- Turns the grating of a monochromator and holds it on the axis.
- Datum: grating axis, at the arm's underside, 1 mm above the housing floor (mm).
- Shaft: 5 diameter, reaching z 13, pressed in.
- Grating: 20 x 20 x 6, cemented, upright, centred at z 25; its face lies on the axis and looks to −x.
- Drive pin: 3 diameter, at x −50, pressed in, standing up. The nut that pushes it sweeps over the arm from z 9 up.
- Return spring: M3 anchor at x −22, pull under 3 N.
- Swing: 38 degrees towards a housing wall 36 from the axis.
- Any play or bending shows as a wavelength error. Stray light must be low.
- 1,000 a year, in dry air.

The bores for pin and shaft and the grating's seat set the wavelength together, so I cut them in one piece of aluminium and anodise it black. Both bores are plugged in the bath: the coating would narrow them by 0.01 mm or more, and the press fits have only 0.02 mm.

The grating's back rests on an upright at x 6. As the grating is 6 mm thick, its face then lies on the axis. It stands on a ledge at z 15, which sets its height while the cement cures. The hub under that ledge gives the shaft 13 mm of press length in a 4.98 mm bore.

The arm itself is 6 mm thick, 3 mm below the nut, and tapers from 20 mm in width, which the grating needs, to 8 mm, so that the end clears the wall. As the shaft turns freely, the bending is greatest at the spring's anchor and not at the hub: the pin takes at most 3 x 22 / 50 = 1.3 N, 28 mm further out, which makes 37 N·mm. The arm is still 16 mm wide there. Its end reaches 54 mm. At full swing a sharp corner there would meet the wall at 36 mm; a 3 mm radius leaves about half a millimetre. The pin's bore is 2.98 mm for a press fit.

The model, in OpenSCAD:

```openscad
// Sine arm. Carries the grating with its face on the axis.

$fn = 96;

beam_z = 38;
arm_l = 50;
arm_z = 13;
spring_x = -22;
arm_seats = [4.98, 2.98];

arm_t = 6;
width = 20;
tip_w = 8;
tip_r = 3;
seat_z = beam_z - arm_z - 10;
top_z = beam_z - arm_z + 10;
eps = 0.01;

// The arm's plan: full width at the axis, narrowing to a rounded tip.
module outline() {
    tip_x = -arm_l - 4;
    taper = atan((width - tip_w) / 2 / (-5 - tip_x));
    tip_y = tip_w / 2 + tip_r * tan(taper) - tip_r / cos(taper);
    hull() {
        translate([-5, -width / 2]) square([16, width]);
        for (side = [-1, 1])
            translate([tip_x + tip_r, side * tip_y]) circle(r = tip_r);
    }
}

// A block across the full width, from the underside up to z.
module block(x, z) {
    translate([x[0], -width / 2, 0]) cube([x[1] - x[0], width, z]);
}

// A hole up through a thickness of depth.
module hole(x, d, depth) {
    translate([x, 0, -eps]) cylinder(d = d, h = depth + 2 * eps);
}

difference() {
    union() {
        linear_extrude(arm_t) outline();
        block([-5, 11], seat_z);
        block([6, 11], top_z);
    }
    hole(0, arm_seats[0], seat_z);
    hole(-arm_l, arm_seats[1], arm_t);
    hole(spring_x, 3, arm_t);
}
```
